The motor of an AGV drive wheel must be assembled, test-run and exchanged as one unit, and this part is the flange that joins it to the reducer. From the reducer's 80 mm square rear face, a ring gear of 68.09 mm diameter stands out 3.16 mm and carries a loose 0.91 mm thrust plate, and four M5 threads lie on a 64 mm square; the motor's face, 60 mm square with its corners bevelled by 4 mm, must come at 15 mm, with a 49.96 mm pilot reaching 3 mm back toward the reducer, a pinion through the centre and four M4 bolts on a 70 mm circle at 45 degrees that end 7.5 mm beyond that face. The M5 screws are worked from the motor's side, the torque peaks at 1.3 N m, and the yearly need is 400.

What matters here is that the pinion lines up with the gears. I use the ring gear itself as the reducer's pilot: a 68.13 mm recess fits over it with 0.04 mm of play. A 50 mm bore runs through for the motor's pilot and the pinion. Both are bored in one set-up.

Ring and thrust plate stand out 4.07 mm. The recess is 4.22 mm deep, so 0.15 mm stays free and the plate always seats on the housing, not on the gears.

The outline is the reducer's 80 mm square, 15 mm thick. M5 heads sink 5.5 mm into its corners, outside the motor, where a key reaches them. The M4 threads are 8.6 mm deep for 7.5 mm of bolt; their tapping drill stops at full width 0.8 mm above the recess, and its point goes 1 mm deeper, just outside the recess's wall. That leaves 0.3 mm of metal at the thinnest, so grease has no way into the threads. The torque is small, so milled 6061 is ample.

CAD program (CadQuery, mm):

```python
"""Adapter plate."""

import cadquery as cq

LEAD = 0.5  # lead-in chamfer on seats, spigots and shaft ends
SPIGOT_PLAY = 0.04  # off a milled spigot
PITCH = {3: 0.5, 4: 0.7, 5: 0.8, 6: 1, 8: 1.25, 16: 1.5, 30: 1.5}
TAP_DRILL = {3: 2.5, 4: 3.3, 5: 4.2, 6: 5, 8: 6.8, 16: 14.5, 30: 28.5}
CLEARANCE = {3: 3.4, 4: 4.5, 5: 5.5, 6: 6.6, 8: 9}
COUNTERBORE = {4: 7.5, 5: 9.5}
RUN_OUT = 2  # pitches drilled beyond a blind thread
NOSE_D, FLANGE_PCD = 50, 70  # 60 frame: 50 pilot, four holes on a 70 circle
GEARBOX = 80
ADAPTER_CORNER = 2
ADAPTER_Y = 63
MOTOR_Y = 78
RING_Y = 38
RING_D = 68
RING_PRESS = 0.09
OUT_PLANET_W = 10
IN_PLANET_W = 8
END_PLAY = 0.25
PLANET_WASHER_T = 0.5
PLANET_CARRIER_T = 7.5
THRUST_T = 0.91
STACK_PLAY = 0.15  # behind rings and thrust plates, so that the adapter seats on the housing
ADAPTER_SCREWS = 64
ADAPTER_SCREW_SINK = 5.5
OUT_RING_W = PLANET_WASHER_T + OUT_PLANET_W + END_PLAY
IN_RING_W = PLANET_CARRIER_T + PLANET_WASHER_T + IN_PLANET_W + 2 * END_PLAY
IN_RING_Y = RING_Y + OUT_RING_W + THRUST_T
ADAPTER_RECESS = IN_RING_Y + IN_RING_W + THRUST_T + STACK_PLAY - ADAPTER_Y
TIE_BOLT_THREAD = 8.6


def seat(body, face, d, depth):
    """A bore with its lead-in."""
    body = body.faces(face).workplane().hole(d, depth)
    return body.faces(face).edges(cq.selectors.RadiusNthSelector(-1)).chamfer(LEAD)


ADAPTER_T = MOTOR_Y - ADAPTER_Y
ADAPTER_RECESS_D = RING_D + RING_PRESS + SPIGOT_PLAY  # the input ring is its pilot

adapter = (
    cq.Workplane("XY")
    .box(GEARBOX, GEARBOX, ADAPTER_T, centered=(True, True, False))
    .edges("|Z")
    .fillet(ADAPTER_CORNER)
)
adapter = seat(adapter, "<Z", ADAPTER_RECESS_D, ADAPTER_RECESS)
adapter = seat(adapter, ">Z", NOSE_D, ADAPTER_T)
adapter = (
    adapter.faces(">Z")
    .workplane(origin=(0, 0, ADAPTER_T))
    .polarArray(FLANGE_PCD / 2, 45, 360, 4)
    .cboreHole(TAP_DRILL[4], 4, TIE_BOLT_THREAD, TIE_BOLT_THREAD + RUN_OUT * PITCH[4])
    .faces(">Z")
    .workplane(origin=(0, 0, ADAPTER_T))
    .rarray(ADAPTER_SCREWS, ADAPTER_SCREWS, 2, 2)
    .cboreHole(CLEARANCE[5], COUNTERBORE[5], ADAPTER_SCREW_SINK)
)

result = adapter
```
